- Closes the underside of a robot's base, so that leads inside can't hang out and get pinched when the robot is set on a table.
- Datum: the pedestal's axis, y to the rear, z up from the table.
- It lies in a recess 4 mm deep. The recess's outline is the taut line round a circle of R71 at the axis and two of R10 at (±45, 206).
- Six M3 threads open in the recess floor at (±32.5, -56.3), (±59.5, 70) and (±50.5, 193). Button heads are 1.65 mm high.
- Leads run less than 1 mm above the recess floor.
- Nothing, heads included, may touch the table.
- Load: only the weight of loose leads. Dry indoor air.
- 400 a year.

The 4 mm recess decides the thickness. Plate and button heads must both fit in it: 1.5 + 1.65 = 3.15 mm, which leaves 0.85 mm over the table. A 2 mm sheet would leave 0.35.

The plate carries almost nothing, so flat DC01 sheet is enough. It is laser cut, since the outline has no square corner to shear, and zinc plated against rust. It has no bends, because leads run just above it.

The outline follows the recess 0.5 mm inside all round, so the plate drops in without fitting. The six holes are 3.4 mm for M3, which takes up the casting's machining spread.

The part in build123d (millimetres):

```python
"""Bottom plate. z = 0 is its underside, which sits 2.5 above the table."""

import math
from build123d import *

def polar(r, angle):
    return r * math.cos(math.radians(angle)), r * math.sin(math.radians(angle))


def left_right(half):
    """A list of (x, y, ...) completed by its mirror image about the y axis."""
    return half + [(-x, *rest) for x, *rest in reversed(half) if x]


CLEAR = {3: 3.4, 4: 4.5, 5: 5.5, 8: 9}
THIN_SHEET = 1.5
BOTTOM_RECESS = left_right([(0, 0, 71), (45, 206, 10)])
BOTTOM_SCREWS = left_right([polar(65, -60), (59.5, 70), (50.5, 193)])


def hull(circles, grow=0, z=0):
    """The taut outline round circles that are listed counter-clockwise."""
    rounds = [(Vector(x, y), r + grow) for x, y, r in circles]
    pairs = list(zip(rounds, rounds[1:] + rounds[:1]))
    ways = [math.degrees(math.atan2((b - a).Y, (b - a).X) - math.acos((p - q) / (b - a).length)) for (a, p), (b, q) in pairs]
    with BuildSketch(Plane.XY.offset(z)) as outline:
        with BuildLine():
            for k, ((a, p), (b, q)) in enumerate(pairs):
                CenterArc(a, p, ways[k - 1], (ways[k] - ways[k - 1]) % 360)
                Line(a + Vector(polar(p, ways[k])), b + Vector(polar(q, ways[k])))
        make_face()
    return outline.sketch


def bottom_plate_outline():
    with BuildSketch() as outline:
        add(hull(BOTTOM_RECESS, -0.5))
        with Locations(*BOTTOM_SCREWS):
            Circle(CLEAR[3] / 2, mode=Mode.SUBTRACT)
    return outline.sketch


with BuildPart() as plate:
    extrude(bottom_plate_outline(), THIN_SHEET)

result = plate.part
```
